Wanted: the sliding bearing between a gripper's carriage and its guide posts.

- Each of two posts is stainless steel, 7.95 mm in diameter. Below the carriage's lowest position it steps up to 10 mm, and that shoulder is the end stop of the stroke.
- The aluminium carriage has a 13 mm bore, 16 mm deep, open at both ends, for each post.
- At the end stop the lower end of this part, flush with the carriage's boss, lands on the shoulder with up to 193 N.
- Stroke 20 mm, at up to 20 mm/s. The carriage's tilting moment puts 1.9 N m on each bearing.
- Dry indoor use with little maintenance, 200,000 strokes between overhauls.
- Two per gripper, 400 a year.

A tilting moment loads a plain bearing at its ends, so length matters most. Using the full 16 mm bore plus a 1.5 mm flange gives 17.5 mm on the post, and an end pressure of 6 × 1900 / (8 × 17.5²) = 4.7 MPa. Phosphor bronze carries that on stainless steel at this low speed, but only with grease: it doesn't lubricate itself, and would soon wear if run dry. The posts are greased at assembly and at each overhaul, and in between if they look dry. Whether one greasing lasts 200,000 strokes is still to be tested.

The bore is reamed to 8 mm, for 0.05 mm of play before pressing in, which closes it slightly. It is reamed and the outside turned in one chucking, so the two are concentric; the flange is faced in a second.

The outside is 13.03 mm, a press fit, with a 0.5 mm chamfer to start it. The 21 mm flange stops it at the right depth, flush with the boss below. The lower end is left square at the bore, so it meets the post's shoulder on a full ring from 8 to 10 mm: 193 N over 28 mm² is 7 MPa. That push tends to lift the flange off its seat, so the press fit has to hold it.

The model, in build123d:

```python
"""Guide bush."""

from functools import cache
from build123d import *

LEAD_IN = 0.3
PRESS = 0.03
GUIDE_D = 8
CARRIAGE_Z = 98
CARRIAGE_T = 5
GUIDE_BOSS_Z = 87
GUIDE_BUSH_D, GUIDE_FLANGE_D, GUIDE_FLANGE_T = 13, 21, 1.5


def section(profile):
    """A turned piece's half section from its (radius, z) corners."""
    with BuildSketch(Plane.XZ) as sketch:
        Polygon(*profile, align=None)
    return sketch.sketch


def tube(d, bore, length, edge=0.2):
    return [(bore / 2, 0), (d / 2 - edge, 0), (d / 2, edge), (d / 2, length - edge), (d / 2 - edge, length), (bore / 2, length)]


def turned(profile):
    with BuildPart() as part:
        revolve(section(profile), Axis.Z)
    return part.part


CARRIAGE_DROP = CARRIAGE_Z - GUIDE_BOSS_Z
GUIDE_BUSH_L = CARRIAGE_T + CARRIAGE_DROP
GUIDE_BUSH_PROFILE = [*tube(GUIDE_BUSH_D + PRESS, GUIDE_D, GUIDE_BUSH_L, 0.5)[:3], ((GUIDE_BUSH_D + PRESS) / 2, GUIDE_BUSH_L), (GUIDE_FLANGE_D / 2, GUIDE_BUSH_L),
                      *tube(GUIDE_FLANGE_D, GUIDE_D, GUIDE_BUSH_L + GUIDE_FLANGE_T, LEAD_IN)[3:]]


@cache
def make_guide_bush():
    return turned(GUIDE_BUSH_PROFILE)


result = make_guide_bush()
```
